Four pillars carry the lamp tower of a disinfection robot through its electronics bay. They stand at the corners of a rectangle of 272 by 198 mm.

Measure from the top of the tray. The tray is 3 mm thick with a 9 mm hole, and directly below it is a post with an M8 thread 17 mm deep. At 155 mm is the underside of a 2 mm deck, and on that lies the tower's 6 mm foot plate. Both have 9 mm holes for an M8 x 20 screw from above.

A 100 N push at the top of the tower, 1425 mm above the tray, pulls up to 445 N on one pillar when it comes aslant. The pillars go in after the tray is wired, so there's little space for tools round their feet. Dry indoor air, 160 pieces a year.

Little room at the foot means that the pillar should be its own screw and be turned from higher up. Hexagon bar of 16 mm across flats takes a spanner anywhere along its length, and needs no machining on its sides.

The lower end is turned to an M8 stud 16 mm long. It passes the 3 mm tray and has 13 mm in the post below, so one joint clamps tray and pillar together. A relief of 6.2 mm diameter lets the shoulder seat flat. At 445 N this neck sees 445 / 30.2 = 15 MPa of direct pull.

The body is 155 mm long. In its top is an M8 thread 17 mm deep, of which the screw uses 12 mm after deck and foot plate. Both ends of the hexagon are chamfered. Free-cutting steel suits a part that is mostly threads, and zinc is enough for dry air.

The part in CadQuery (millimetres):

```python
"""Tower pillar."""

import math

import cadquery as cq

TRAY_Z = 207
DECK_TOP = 367
PLATE_T = 3
DECK_T = 2
TRAY_TOP = TRAY_Z + PLATE_T
DECK_Z = DECK_TOP - DECK_T
TAP_DRILL = {4: 3.3, 5: 4.2, 6: 5, 8: 6.8, 16: 14.5, 20: 19}
POST_AF, POST_STUD, POST_THREAD, POST_RELIEF = 16, 16, 17, (6.2, 2.5)
PILLAR_L = DECK_Z - TRAY_TOP


def tapped_end(size, depth, z, way):
    """The points that a blind thread adds to a half section, from the axis to the face at z; way points into the piece."""
    drill = TAP_DRILL[size] / 2
    return [(0, z + way * (depth + 4)), (drill, z + way * (depth + 4)), (drill, z + way * depth), (size / 2, z + way * depth),
            (size / 2, z + way * 0.3), (size / 2 + 0.3, z)]


def hex_post_section(length):
    """An M8 stud below z = 0, an M8 thread in the top; both ends of the hexagon are chamfered."""
    flat, (relief, relief_l) = POST_AF / 2, POST_RELIEF
    return [(0, -POST_STUD), (3, -POST_STUD), (4, 1 - POST_STUD), (4, -relief_l), (relief / 2, -relief_l), (relief / 2, 0),
            (flat, 0), (flat + 1.5, 1.5), (flat + 1.5, length - 1.5), (flat, length), *tapped_end(8, POST_THREAD, length, -1)[::-1]]


length = PILLAR_L

turned = cq.Workplane("XZ").polyline(hex_post_section(length)).close().revolve(360, (0, 0), (0, 1))

post = (
    cq.Workplane("XY")
    .workplane(offset=-POST_STUD)
    .polygon(6, POST_AF / math.cos(math.pi / 6))
    .extrude(length + POST_STUD)
    .intersect(turned)
)

result = post
```
